Two pairs of angular contact bearings carry the thrust in a scroll vacuum pump. Each pair sits in an aluminium bore and needs a ring that holds it there.
- Bearings 15 x 35 x 11 mm; press on the outer ring only.
- The bore's mouth is threaded M36 x 1.5, from 5.5 mm in front of the bearing's face to 2.25 mm past it. The thread's core is opened to 35.05 mm, so that the bearings pass through.
- A boss of 25 mm diameter turns inside one ring; inside the other, a collar of 24.5 mm circles 2 mm off centre.
- The nearest turning part passes 6 mm from the bearing's face.
- Steady axial load 660 N, away from the bearing.
- Tightened from the open side with a pin or blade key.
- Greased room air, up to about 110 °C.
- 10,000 a year, two per pump.

The load is small for steel, so the choice falls on what turns quickly: free-cutting steel tube, with clamping face and thread cut in one chucking so that the face runs true to the thread.

The ring is 5.5 mm high, flush with the mouth and 0.5 mm clear of the turning part. Its 30 mm bore leaves 2.5 mm round the boss and 15 - 12.25 - 2 = 0.75 mm at the collar. The clamping face runs from 30 to 34.4 mm diameter, 223 mm², so 660 N presses with 3 MPa. A 1 mm chamfer leads the thread in and leaves 4.5 mm of it, three turns. In the opened core they grip (36 - 35.05) / 2 = 0.475 mm deep, about 159 mm² in all, so 660 N presses on the thread with 4 MPa.

There is no room for a hexagon or a flange, so a slot 4 mm wide and 1.5 mm deep across the outer face takes the key.

The part in build123d (millimetres):

```python
"""Lock ring."""

from build123d import *

LIP_D = 30
LOCK_THREAD = 36
LOCK_H = 5.5
LOCK_SLOT = (4, 1.5)
LOCK_OUTSIDE = [(LOCK_THREAD - 1.6, 0), (LOCK_THREAD, 1)]


def turned(outline, mode=Mode.ADD):
    with BuildSketch(Plane.XZ) as half:
        Polygon(*[(d / 2, z) for d, z in outline], align=None)
    revolve(half.sketch, Axis.Z, mode=mode)


def cross_slot(size, top):
    width, depth = size
    with Locations((0, 0, top)):
        Box(50, width, 2 * depth, mode=Mode.SUBTRACT)


with BuildPart() as ring:
    turned([(LIP_D, 0), *LOCK_OUTSIDE, (LOCK_THREAD, LOCK_H), (LIP_D, LOCK_H)])
    cross_slot(LOCK_SLOT, LOCK_H)

result = ring.part
```
